Upright wall in an analyzer cabinet: wet parts in front, furnace behind. Positions are (x from the cabinet's left, z from the bench), in mm.

- Between floor (z 17) and deck (z 385), inside x 3.5 to 319; M4 screws at x 40 and 283, 11 behind the front face.
- Syringe drive, M4: (126.5, 87), (143.5, 87); M3 from behind: (127.5, 258.5), (142.5, 258.5).
- Valve: 28 body through (93, 286), M4 at x ±22.
- Two pumps: 20 bodies through (222, 112), (222, 52), M3 at z ±20.
- Cooler: 46 x 56 through (275, 110), M4 at z ±40.
- M4 pairs at x ±30, ±24, ±16 about (250, 345), (130, 350), (75, 45).
- Clips, M4: (200, 180), (200, 250), (245, 215), (245, 280), (290, 260), (32, 170), (32, 232).
- Grommets, 20: (40, 345), (165, 320), (174, 42), (300, 185); 9: (101, 76). Earth stud M4: (270, 300).
- Damp, acid. 250 a year.

Nearly everything here is a hole in a flat wall, so the bulkhead is one laser-cut sheet of 2 mm steel DC01. All holes come from one cut, and changing one costs no tooling. Powder coating protects it from damp and acid; the earth point is masked.

Top and bottom are bent back into flanges, 18 mm deep, that meet the deck and floor. They stiffen the sheet, and they hide the screws from the wet side. Both bends go the same way.

Two millimetres is too thin for a good M4 thread. The holes are therefore sized for clinch nuts, pressed in from behind, and wet parts can be screwed on from the front alone. The syringe drive's upper pair are plain 3.4 mm holes, because those screws come from behind.

Bodies that pass through have 0.5 mm or more a side: 29 mm for the valve, 21 mm for the pumps, and 48 x 58 mm for the cooler.

The sheet is 311 mm wide, which leaves 2.5 mm at the left and 2 mm at the right.

CAD program (CadQuery, mm):

```python
"""Bulkhead. Carries the wet parts behind the door."""

import cadquery as cq


def both(half, middle=0):
    return (middle - half, middle + half)


CLEAR = {3: 3.4, 4: 4.5, 5: 5.5, 6: 6.6}
CLINCH = {3: 4.2, 4: 5.4, 5: 6.4}  # clinch nuts: hole
TUBE_HOLE = 9
LOW_SCREWS = (both(7.5), 4.5)
TOP_SCREWS = (both(8.5), 176)
WIDTH, CASE_Z, CHASSIS = 323, (15, 387), 2
INSIDE_Z = (CASE_Z[0] + CHASSIS, CASE_Z[1] - CHASSIS)
BULKHEAD_Y = 120
FLANGE = 18
WALL_SCREWS = [(x, BULKHEAD_Y + 11) for x in (40, 283)]
SYRINGE_X, SYRINGE_Z, PLUNGER_Y, VALVE_Z = 135, 263, -42, 286
CLIPS = [(200, 180), (200, 250), (245, 215), (245, 280), (290, 260), (32, 170), (32, 232)]
BULKHEAD_GROMMETS = [(40, 345), (165, 320), (174, 42), (300, 185)]
DOSING_PUMPS = [(222, 112), (222, 52)]
DOSING_EARS = both(20)
COOLER_AT = (275, 110)
WASTE_WAY = (101, 76)  # the port's drain passes the bulkhead here
EARTH_STUD = (270, 300)
GAS_VALVES = ((250, 345), 30)
COOLER = (COOLER_AT, 40)
VALVE = ((SYRINGE_X + PLUNGER_Y, VALVE_Z), 22)
THROTTLE = ((130, 350), 24)
TEE = ((75, 45), 16)


def ears(unit):
    (x, z), half = unit
    return [(ear, z) for ear in both(half, x)]


def syringe_screws(row):
    xs, down = row
    return [(SYRINGE_X + x, SYRINGE_Z - down) for x in xs]


pump_nuts = [(x, z + ear) for x, z in DOSING_PUMPS for ear in DOSING_EARS]
cooler_nuts = [(COOLER_AT[0], z) for z in both(COOLER[1], COOLER_AT[1])]
unit_nuts = (
    syringe_screws(TOP_SCREWS) + CLIPS + ears(GAS_VALVES) + cooler_nuts
    + ears(VALVE) + ears(THROTTLE) + ears(TEE)
)

low, high = INSIDE_Z
length, height = WIDTH - 12, high - low

# Folded sheet: a web with a flange at the floor and one at the deck
inside = (
    cq.Workplane("XY")
    .box(length + 2, FLANGE, height - 2 * CHASSIS, centered=False)
    .edges("|X and <Y")
    .fillet(CHASSIS)
    .translate((5, BULKHEAD_Y + CHASSIS, low + CHASSIS))
)
sheet = (
    cq.Workplane("XY")
    .box(length, FLANGE, height, centered=False)
    .edges("|X and <Y")
    .fillet(2 * CHASSIS)
    .translate((6, BULKHEAD_Y, low))
    .cut(inside)
)

# Clinch nuts in both flanges
sheet = (
    sheet.copyWorkplane(cq.Workplane("XY", origin=(0, 0, high)))
    .pushPoints(WALL_SCREWS)
    .hole(CLINCH[4])
)

# Holes in the web
sheet = (
    sheet.copyWorkplane(cq.Workplane("XZ", origin=(0, BULKHEAD_Y, 0)))
    .pushPoints(pump_nuts)
    .hole(CLINCH[3])
    .pushPoints(unit_nuts)
    .hole(CLINCH[4])
    .pushPoints(syringe_screws(LOW_SCREWS))
    .hole(CLEAR[3])
    .pushPoints([VALVE[0]])
    .hole(29)
    .pushPoints(DOSING_PUMPS)
    .hole(21)
    .pushPoints([WASTE_WAY])
    .hole(TUBE_HOLE)
    .pushPoints(BULKHEAD_GROMMETS)
    .hole(20)
    .pushPoints([EARTH_STUD])
    .hole(4)
)

# Cooler window
window = (
    cq.Workplane("XY")
    .box(48, 6, 58)
    .edges("|Y")
    .fillet(2)
    .translate((COOLER_AT[0], BULKHEAD_Y + CHASSIS / 2, COOLER_AT[1]))
)

result = sheet.cut(window)
```
